A light cover for the status strip along a robot's side. It lies in a groove that a safety scanner also looks through. Distances are from the groove's back wall.

- It sits on a plastic ledge 61 mm wide and 768 long, which falls outwards by 3.3 degrees.
- LED strip on the ledge: 10 mm wide, 2.5 high, 750 long, with its middle 14 mm out.
- The scanner's beam passes 17 mm above the ledge at the wall. Nothing may come within 5 mm of it.
- The body above the groove overhangs the ledge. It reaches 41 mm out at 33 mm above the ledge's back edge, and 53 mm out at its rim, 128 mm above that edge.
- People should see an even band of light from the side and from above.
- Dust and passing sleeves touch it. Temperature may change by 30 degrees.
- Two to a robot, 200 robots a year.

The section is the same along its whole length, so the cover is sawn from an extruded profile. Opal polycarbonate scatters the light and stands knocks.

The scanner sets the height. A low wedge, 8.6 mm high at the back and 4.8 mm at the front, stays more than 8 mm below the beam. It is 52 mm wide, and its slope faces outwards and up, towards people.

The profile is open underneath. Two feet 3 mm wide stand on the ledge, and a roof about 2 mm thick clears the LEDs by about 3 mm. The strip lies near the back, where the roof is highest.

Over a plain strip, the cover alone misses the even band. LEDs shine mostly within 60 degrees of upright, and the roof is about 3.4 mm above them, so their light spreads only 3.4 x tan 60° = 6 mm to either side. That makes a bright stripe at most 22 mm wide near the back, and a dim front. A person 1 m away, with eyes 1.6 m up, sees only what lies more than about 22 mm out, so the body hides most of the stripe.

So the cover is drawn to go over a light guide, which is a piece of its own. The guide is clear acrylic, 2.5 mm thick, 32 wide and 750 long, with a pattern of white dots underneath that evens out the light.

The guide must be lit from its back edge, but the robot's present strip shines upwards and has no guide, and so the band is still uneven. Both must change before the cover is made. The strip's designer is asked for the guide, and for a side-emitting strip of the same size as now, with 120 LEDs to the metre along its outer edge, 1 mm from the guide. The model shows only the cover.

In acrylic the light keeps within 42 degrees of straight out, so LEDs 8.3 mm apart overlap from 4.15 / tan 42° = 4.6 mm into the guide, about 25 mm out. The opal roof blurs the 3 mm in sight before that.

The guide lies from 20 to 52 mm out, under a roof that is at least 3 mm high. That leaves 0.5 mm for the thin white tape that holds it to the ledge at its two ends. Between the tapes, a rib under the roof ends 3 mm above the ledge and keeps the guide's back edge down. Without it that edge could rise by 3 mm, right above the 2.5 mm high strip, and lose its light. The rib is 1.5 mm thick and lies 20 to 21.5 mm out, just behind what a person 1 m away sees. From about 2 m away the whole cover comes into sight, and its back 16 mm, which lie over the strip and not over the guide, stay dimmer than the rest. From straight overhead the rim still hides all but the front 3 mm; a cover on this ledge could show 8 mm at most.

At 760 mm it covers the strip and leaves 4 mm free at each end of the ledge. Polycarbonate grows by about 65 x 10⁻⁶ x 760 x 30 = 1.5 mm over the temperature range, so it never jams.

The model, in build123d:

```python
"""Side diffuser. x runs outwards from its back edge, which stands 4 mm from the groove's back wall; z is up from the ledge."""

from build123d import *

SIDE_LIGHT = (760, 52)
GUIDE_BACK, RIB = 16, 1.5  # the light guide's back edge, and the thickness of the rib that keeps it down


def outline(points, mode=Mode.ADD):
    turning = sum(a[0] * b[1] - b[0] * a[1] for a, b in zip(points, [*points[1:], points[0]]))
    Polygon(*(points if turning > 0 else points[::-1]), align=None, mode=mode)


def diffuser_section(width):
    """A low wedge, open underneath over the LED strip and its light guide."""
    rib = [(GUIDE_BACK, 5.5), (GUIDE_BACK, 3), (GUIDE_BACK + RIB, 3), (GUIDE_BACK + RIB, 5.4)]
    return [(0, 0), (3, 0), (2, 6.5), *rib, (width - 2.5, 3), (width - 3, 0), (width, 0), (width - 0.5, 4.8), (0, 8.6)]


def diffuser(length, width):
    with BuildPart() as p:
        with BuildSketch(Plane.XZ):
            outline(diffuser_section(width))
        extrude(amount=length / 2, both=True)
    return p.part


result = diffuser(*SIDE_LIGHT)
```
